Job: lead solvent vapour from a flask up into the bulb of a bump trap, stop any slug of liquid on the way, and dam the caught liquid outside the tube. It also carries the flask.

Datum: the bulb's lowest outside level, on the axis, heights upwards.
- The bulb is borosilicate glass 3.3, an ellipsoid centred at 31 mm: 68 × 62 mm outside, 64 × 56 mm inside. Its floor opening is 25 mm across at height 0 and narrows upwards by 10° a side. You fill it, flush with both faces.
- The bulb's outlet neck opens at about 56 mm. Thrown liquid must not head for it.
- At −7 mm your lower end meets the flask's cone, made to your section. The cone is 18.8 mm at its large end, and a clip needs a step there.

Passage: nowhere tighter than an 8 mm bore. Catch: 25 mL with the axis 30 to 60° from vertical. Load: 5 N sideways at −83 mm, reversing each turn, under full vacuum; also, for moments, a hand's 100 N sideways at the cone's tip, −33 mm. Yearly need: 2,000.

One straight tube does all four jobs. It is borosilicate glass 3.3 like the bulb, so the two can be fused.

I choose 16 mm outside and 11 mm inside. That leaves a 1.4 mm step to the cone for the clip. At the start of the root blend the flask gives 5 × 81.5 / 312 = 1.3 MPa, well under the 7 MPa the glass bears for good. The hand gives far more, 100 × 31.5 / 312 = 10 MPa, and the blend's notch effect lifts that to about 14 MPa. That is too much for good, but for moments it holds: worn glass breaks at about 25 MPa. The margin is a factor of 1.8, so a scratched stem should be scrapped.

The top is closed at 33 mm by a 2 mm crown, which turns a slug aside. Four 5.5 mm ports just below it match the bore's 95 mm² and face the bulb's widest wall. Their lower edges at 25 mm keep about 37 mL upright and an estimated 29 mL tilted.

A collar fills the floor opening and centres the tube. It also puts the seam outside the blends at the stem's corners, R3 below and R2.5 above.

The end is closed and the collar pushed up on a glass lathe. The tube is annealed before the ports are core-drilled wet, since strained glass could crack.

The part in CadQuery (millimetres):

```python
"""Vapour tube. Has the bulb's origin. ported: false as it leaves the lathe."""

import math

import cadquery as cq

SHANK_L = 4  # from the ground length up to the seam, which is kept clear of the stem's root
BULB_D = 68
BULB_H = 62
EQUATOR_WALL = 2
POLE_WALL = 3
SEAL_D = 25  # at the bulb's lowest level
SEAL_DRAFT = 10
SEAL_R = 2.5  # inside the bulb
ROOT_R = 3  # outside
TUBE_D = 16
BORE = 11
STEM_L = 11  # from the cone's ground length to the bulb
TUBE_TOP = 33  # above the bulb's lowest level
CROWN_R = 4
CROWN_WALL = 2  # the closed top turns a slug of liquid aside
PORTS = 4  # core-drilled; small and right under the crown, so that the bulb keeps 37 mL upright and 29 tilted
PORT_D = BORE / 2  # together as open as the bore
PORT_DROP = 5  # their centres under the top
PORT_DEPTH = 5  # through one wall
EQUATOR_Z = BULB_H / 2
OUTSIDE = (BULB_D / 2, BULB_H / 2)
INSIDE = (BULB_D / 2 - EQUATOR_WALL, BULB_H / 2 - POLE_WALL)
STUB_L = STEM_L - SHANK_L
PORT_Z = TUBE_TOP - PORT_DROP


def on_ellipse(radii, t):
    """The point of a bulb face's section at a parameter."""
    return (radii[0] * math.cos(t), EQUATOR_Z + radii[1] * math.sin(t))


def at_seal(radii):
    """The parameter at which a bulb face meets the collar's drafted side."""
    a, b = radii
    slope = math.tan(math.radians(SEAL_DRAFT))
    reach = SEAL_D / 2 - EQUATOR_Z * slope
    return math.atan2(b * slope, a) - math.acos(reach / math.hypot(a, b * slope))


def blend(radii, r, side):
    """Parameter, centre and normal's angle of a fillet from the tube to a bulb face; side: 1 outside, -1 inside."""
    a, b = radii
    x = TUBE_D / 2 + r
    t = -math.pi / 2
    for _ in range(50):
        t = -math.acos(x / (a + side * r * b / math.hypot(b * math.cos(t), a * math.sin(t))))
    normal = math.atan2(a * math.sin(t), b * math.cos(t))
    z = on_ellipse(radii, t)[1] + side * r * math.sin(normal)
    return t, (x, z), math.degrees(normal)


def bulb_arc(radii, t1, t2):
    """A bulb face's section between two parameters."""
    return cq.Edge.makeEllipse(
        radii[0],
        radii[1],
        cq.Vector(0, EQUATOR_Z, 0),
        angle1=math.degrees(t1),
        angle2=math.degrees(t2),
    )


ported = True

ceiling = TUBE_TOP - CROWN_WALL
root_t, root_centre, root_normal = blend(OUTSIDE, ROOT_R, 1)
seal_t, seal_centre, seal_normal = blend(INSIDE, SEAL_R, -1)
outer_t = at_seal(OUTSIDE)
inner_t = at_seal(INSIDE)
crown_z = TUBE_TOP - CROWN_R
bore_crown_r = CROWN_R - CROWN_WALL

wall = (
    cq.Sketch()
    # Stem
    .segment((BORE / 2, -STUB_L), (TUBE_D / 2, -STUB_L))
    .segment((TUBE_D / 2, -STUB_L), (TUBE_D / 2, root_centre[1]))
    .arc(root_centre, ROOT_R, 180.0 + root_normal, -root_normal)
    # Collar, flush with both faces of the bulb's floor
    .edge(bulb_arc(OUTSIDE, root_t, outer_t))
    .segment(on_ellipse(OUTSIDE, outer_t), on_ellipse(INSIDE, inner_t))
    .edge(bulb_arc(INSIDE, seal_t, inner_t))
    .arc(seal_centre, SEAL_R, 180.0, 180.0 + seal_normal)
    # Closed tube
    .segment((TUBE_D / 2, seal_centre[1]), (TUBE_D / 2, crown_z))
    .arc((TUBE_D / 2 - CROWN_R, crown_z), CROWN_R, 0.0, 90.0)
    .segment((TUBE_D / 2 - CROWN_R, TUBE_TOP), (0, TUBE_TOP))
    .segment((0, TUBE_TOP), (0, ceiling))
    .segment((0, ceiling), (BORE / 2 - bore_crown_r, ceiling))
    .arc((BORE / 2 - bore_crown_r, ceiling - bore_crown_r), bore_crown_r, 0.0, 90.0)
    .segment((BORE / 2, ceiling - bore_crown_r), (BORE / 2, -STUB_L))
    .assemble()
)
tube = cq.Workplane("XZ").placeSketch(wall).revolve(360, (0, 0, 0), (0, 1, 0))

# Ports
if ported:
    port = (
        cq.Workplane("YZ", origin=(TUBE_D / 2, 0, PORT_Z))
        .circle(PORT_D / 2)
        .extrude(-PORT_DEPTH)
    )
    for i in range(PORTS):
        tube = tube.cut(port.rotate((0, 0, 0), (0, 0, 1), i * 360 / PORTS))

result = tube
```
